- Forms half of the side wall of a flat UV-C lamp panel that is open to both sides. Two halves make the ring.
- Datum: the panel's centre. Outline of its faces: 648 × 490, corners cut 47 along and 21 across.
- The panel is 56 thick over two 2 mm faces. One face is welded on. The other is screwed to a 3 mm rim inside the wall and comes off for lamp changes.
- The panel hangs in a frame with an opening of 696 × 500, by two lugs on each half.
- Lamp cables enter through a 20 mm grommet in one end, 95 from the middle and 12 off the mid-plane.
- Weight of the panel: about 5 kg.
- UV-C inside; rain and vibration.
- 80 a year.

Two faces of 2 mm in a 56 mm panel leave 52 mm for the wall, so it is a strip 52 mm deep. Both faces lie on its edges, one welded and one removable. Aluminium 5052, 2 mm thick, stands up to the UV-C and welds to face and rim.

Each half runs from the middle of one end to the middle of the other. Four folds with an 8 mm inside radius follow the cut corners. An open half comes out of the brake freely, where a full ring would be trapped.

One drawing serves both halves, turned by 180°. The 20 mm cable hole therefore appears twice in the panel, at opposite ends, and the one that isn't used gets a grommet too. I accept that in return for one part instead of two. The panel keeps 24 mm to the frame at each end and 5 mm above and below.

The long side has two 8 mm drain holes on the mid-plane, 250 mm to either side of the middle. Without them, rain that blows in through the faces' 508 × 380 windows could collect in the lower half up to the windows' edge, 55 mm above the panel's bottom. That is some 1.7 litres, and it ends only 16 mm below the lowest lamp holder. Both halves have the holes. The lower ones drain the panel, and the upper ones lie 5 mm under the frame, which shelters them.

The model, in CadQuery:

```python
"""Centre wall."""

import cadquery as cq

THIN = 2
GROMMET = 20
PANEL_X = 324
PANEL_Z = 245
PANEL_DEEP = 56
PANEL_CUT = (47, 21)
PANEL_BEND = 8

PANEL_PORT = (12, -95)
PANEL_DRAINS, PANEL_DRAIN = [(-250, 0), (250, 0)], 8  # in the long side: places from its middle, and diameter


def panel_wall(x, y, deep):
    """Half of a panel's wall, from the middle of one end to the middle of the other."""
    cut_x, cut_y = PANEL_CUT
    return (
        cq.Workplane("XY")
        .polyline([(x, 0), (x, y - cut_y), (x - cut_x, y), (cut_x - x, y), (-x, y - cut_y), (-x, 0)])
        .close()
        .extrude(deep, both=True)
        .edges("|Z and (not <Y)")
        .fillet(PANEL_BEND + THIN)
        .faces("<Y or |Z")
        .shell(-THIN)
    )


PANEL_FACE = PANEL_DEEP / 2 - THIN


def make_centre_wall():
    port = (
        cq.Workplane("YZ", origin=(-PANEL_X, 0, 0))
        .center(-PANEL_PORT[1], PANEL_PORT[0])
        .circle(GROMMET / 2)
        .extrude(THIN)
    )
    drains = (
        cq.Workplane("XZ", origin=(0, PANEL_Z, 0))
        .pushPoints(PANEL_DRAINS)
        .circle(PANEL_DRAIN / 2)
        .extrude(THIN)
    )
    return panel_wall(PANEL_X, PANEL_Z, PANEL_FACE).cut(port).cut(drains)


result = make_centre_wall()
```
